The lever that closes a circuit breaker consists of two steel cheeks and swings about 40° between two fixed plates. It needs a spindle that joins the cheeks and carries them. Distances are from the middle, the same on both sides unless stated.

- Cheeks: 5 mm thick, inner faces at 16.5 mm, bores 14.0 mm. They must stay square and fixed on the spindle.
- Plates: 4 mm thick, inner faces at 43 mm, with reamed holes of 12.0 mm in which the spindle turns, greased.
- On the left, between cheek and plate, a pawl with a 14.1 mm bore must swing freely on the spindle, between loose rings of 14.0 mm bore.
- Load: when the lever strikes its buffers, an estimated 4.3 kN at most comes on each cheek.
- The spindle may not stick out beyond the plates.
- 4000 a year.

Bending decides the material. Each cheek loads the spindle 26 mm from the middle of its plate, so the 14 mm seat sees 4300 N × 26 mm / 271 mm³ = about 410 MPa. S355 would bend; heat-treated 42CrMo4 holds with a good margin.

The diameters step down from the middle, so everything goes on from the ends.

- Middle: 16 mm in diameter and 33 mm long. Its shoulders set the distance between the cheeks.
- Cheek seats: 14.03 mm, a press fit of 0.03 mm, which keeps both cheeks in line. A short cone leads up to each seat.
- Next to them: 13.94 mm, on which rings and pawl slide and turn freely.
- Journals: 11.94 mm, with 0.06 mm of play in the plates. Their shoulders end 0.2 mm short of each plate, so the spindle keeps its place without binding.

It is turned from both ends and blackened. At 94 mm it would end flush with the plates only while it stands in the middle: it can shift 0.2 mm each way, and would then stick out by as much, which the brief forbids. So it is 93 mm long, 46.5 mm each way from the middle, and its ends stay at least 0.3 mm inside the plates' outer faces. Both halves are alike, so it cannot be fitted the wrong way round.

The part in CadQuery (millimetres):

```python
"""Drive spindle."""

import cadquery as cq

RUN = 0.06
PRESS = 0.03
GAP = 0.2
PLATE_IN, PLATE_T = 43, 4
PLATE_OUT = PLATE_IN + PLATE_T
END_X = PLATE_OUT - 0.5  # stays inside the plate when the spindle shifts by GAP
DRIVE_D = 14
CHEEK_X = 16.5
CHEEK_T = 5
EDGE = 0.4
LEAD = 1  # length of the cone that leads up to a press seat

seat_r = (DRIVE_D + PRESS) / 2
run_r = (DRIVE_D - RUN) / 2
end_r = (DRIVE_D - 2 - RUN) / 2

# The profile from the middle outward, alike at both ends
half = [
    (CHEEK_X, (DRIVE_D + 2) / 2),
    (CHEEK_X, seat_r),
    (CHEEK_X + CHEEK_T, seat_r),
    (CHEEK_X + CHEEK_T + LEAD, run_r),
    (PLATE_IN - GAP, run_r),
    (PLATE_IN - GAP, end_r),
    (END_X - EDGE, end_r),
    (END_X, end_r - EDGE),
    (END_X, 0),
]

result = (
    cq.Workplane("XY")
    .polyline([(-x, r) for x, r in reversed(half)] + half)
    .close()
    .revolve(360, (0, 0), (1, 0))
)
```
